At the front end of a small worm gearbox, 200 a year, a cap must keep the oil in and hold the worm's bearing in place. The housing's end face is the datum: 72 mm square, with a 62 mm bore in its middle and four M6 threads, 14 mm deep, at ±27 mm both ways. Inside the bore, a 30206 taper bearing's cup with a 0.5 mm shim in front of it ends 18.25 mm below the face. The shim is 50 mm inside and 62 mm outside. The worm's end turns level with the shim, within half a millimetre. The worm pushes outward with up to 6 kN. A sheet cover stands 19 mm in front of the face, and screw heads must clear it too.

The cap is mostly a plug that reaches the bearing. Its spigot is 61.95 mm across and 18.25 mm long, so it touches the shim as the flange seats, and the shim's thickness sets the bearing's play. A recess 52 mm wide and 6 mm deep in its tip clears the turning worm and leaves a ring that presses on the cup alone.

An O-ring of 2.5 mm cord lies in a groove 2 mm deep near the flange, squeezed by 20 %.

The flange is 70 mm square and 8 mm thick, just inside the housing's face. With 6 mm screw heads it stands 14 mm proud, 5 mm short of the sheet cover. The worm's 6 kN is 1.5 kN for each M6 screw.

At this volume a pattern isn't worth having for so simple a shape. It is turned from continuous-cast iron bar, and then milled square.

The model, in CadQuery:

```python
"""Rotation worm cap."""

import cadquery as cq

PILOT = 0.05
LEAD_IN = 0.8  # chamfer on seats and shoulders
SHIM = 0.5  # chosen at assembly to set the play of taper roller bearings, and to centre each wheel on its worm

# nitrile, in the spigot of each gearbox cover, squeezed 20 %
O_RING_DEEP = 2
O_RING_LOW, O_RING_HIGH = -4.65, -1.5

CLEAR = {6: 6.6}

# 30206 bearing
BEARING_OD = 62
BEARING_T = 17.25

# rotation worm gearbox
FRONT = 62
FRONT_FACE = 98
SCREW = 6
SCREWS = 27  # x and y of the screws from the centre

# square cap
SIDE = 70
T = 8
CORNER = 8

tip = FRONT + BEARING_T + SHIM - FRONT_FACE

plate = (
    cq.Workplane("XY")
    .box(SIDE, SIDE, T, centered=(True, True, False))
    .edges("|Z")
    .fillet(CORNER)
    .faces(">Z")
    .workplane(origin=(0, 0, T))
    .rect(2 * SCREWS, 2 * SCREWS, forConstruction=True)
    .vertices()
    .hole(CLEAR[SCREW])
)

# spigot, hollowed at its tip
spigot = (
    cq.Workplane("XY", origin=(0, 0, tip))
    .circle((BEARING_OD - PILOT) / 2)
    .extrude(-tip)
    .cut(cq.Workplane("XY", origin=(0, 0, tip)).circle((BEARING_OD - 10) / 2).extrude(6))
    .faces("<Z")
    .edges()
    .chamfer(LEAD_IN)
)

# O-ring groove round the spigot
groove_d = BEARING_OD - 2 * O_RING_DEEP
groove = (
    cq.Workplane("XY", origin=(0, 0, O_RING_LOW))
    .circle(groove_d / 2 + 5)
    .circle(groove_d / 2)
    .extrude(O_RING_HIGH - O_RING_LOW)
)

result = plate.union(spigot.cut(groove))
```
